Two front casters of a 500 kg transport robot hang under one cross beam, which tilts about a pressed-in 25 mm pin at its middle so that both stay on the floor. Taking the pin's centre as datum, the casters' swivel axes stand 200 mm to each side; their wheels touch the floor 22 mm off these axes, in whichever direction they trail. Their welded pads are 100 mm long, with tops 26.5 mm above the pin. Two springs, 40 mm across, stand 110 mm to each side; their free tops are 10.5 mm below the pin, and they need 0.5 mm of preload. The base plate lies 42.5 mm below and must stop the tilt at 2°. One caster may then carry 2.6 kN. The bearing seats stand 24 mm either side of the beam's middle plane, and a gearbox hangs 63 mm above the pin. Build 150 a year.

Pin, springs, feet and swivel axes sit in one upright plane, so the beam is one piece of 20 mm S355 plate, plasma cut and symmetrical.

A wheel that has swung outward stands 222 mm from the pin. At the pin the beam is 60 mm high. With the 25 mm bore taken out, which sits 4 mm below mid-height, 2,600 N at 222 mm gives about 59 MPa at the lower edge. The weakest place is just inside a caster pad, where the beam is about 22.6 mm high: 2,600 N × 82 mm gives some 125 MPa. That is far below yield, but high for a weld nearby if it came with every shelf. It occurs only at full tilt with the load well forward and the wheel swung outward.

Flats 11 mm below the pin press the springs by 0.5 mm. Between pin and springs, a foot on each side reaches down almost to the base. Its underside is cut at 2°, so it lands flat and steel ends the tilt before the springs are overloaded.

The pin's bore is reamed after the pads are welded on. In the same set-up the spring flats and the undersides of the feet are milled to size, and the plasma cut leaves 2 mm there for it. That cut may stray by 1 mm, which is twice the springs' preload and would shift the stop by about 1°.

CAD program (CadQuery, mm):

```python
"""Caster beam. About its pivot, with y up and the pin along z; a front caster hangs under each end. It lies on two springs, through which the casters hold the frame upright, and its feet end the swing."""

import math
import cadquery as cq

GROUND_GAP = 20
PLATE = 8
HEAVY = 12
PIVOT_Z = 70
ARM_T = 20
BOSS_R = 26
FRONT_CASTER_X = 200
CASTER_H = 85
PIVOT_D = 25
BED_DEPTH = 0.5
ROLL_SPRING, BEAM_REACH, SPRING_PRELOAD = (40, 32), 110, 0.5  # diameter and free height; 880 N/mm, so 420 N m at full swing
BEAM_SWING, BEAM_FOOT = 2, (50, 78)  # a foot of the beam lands on the base while the base's corner is still 6 off the floor
LEAD_IN = 0.5


def sin(degrees):
    return math.sin(math.radians(degrees))


def cos(degrees):
    return math.cos(math.radians(degrees))


BASE_TOP = GROUND_GAP + PLATE
PAD_TOP = CASTER_H + HEAVY
BEAM_Z = PIVOT_Z + BED_DEPTH
BEAM_LAND = BASE_TOP + ROLL_SPRING[1] - SPRING_PRELOAD

end, land, pad = FRONT_CASTER_X + 35, BEAM_LAND - BEAM_Z, PAD_TOP - BEAM_Z
near, far = (BEAM_REACH + side * (ROLL_SPRING[0] / 2 + 6) for side in (-1, 1))
foot = [(x, (BASE_TOP - BEAM_Z + x * sin(BEAM_SWING)) / cos(BEAM_SWING)) for x in BEAM_FOOT]
half = [(16, -BOSS_R), *foot, (near, land), (far, land), (far + 4, pad), (end, pad), (end, pad + 14), (far - 11, pad + 24), (20, 34)]
beam = (
    cq.Workplane("XY", origin=(0, 0, -ARM_T / 2))
    .polyline([*half, *[(-x, y) for x, y in reversed(half)]])
    .close()
    .extrude(ARM_T)
    .edges("|Z")
    .filter(lambda e: abs(e.Center().x) < end - 1)
    .fillet(6)
)

# Bore for a fit, with a lead-in at the mouth and at the far end.
beam = (
    beam.faces(">Z")
    .workplane(origin=(0, 0, 0))
    .hole(PIVOT_D)
    .edges(cq.selectors.RadiusNthSelector(-1))
    .chamfer(LEAD_IN)
)

result = beam
```
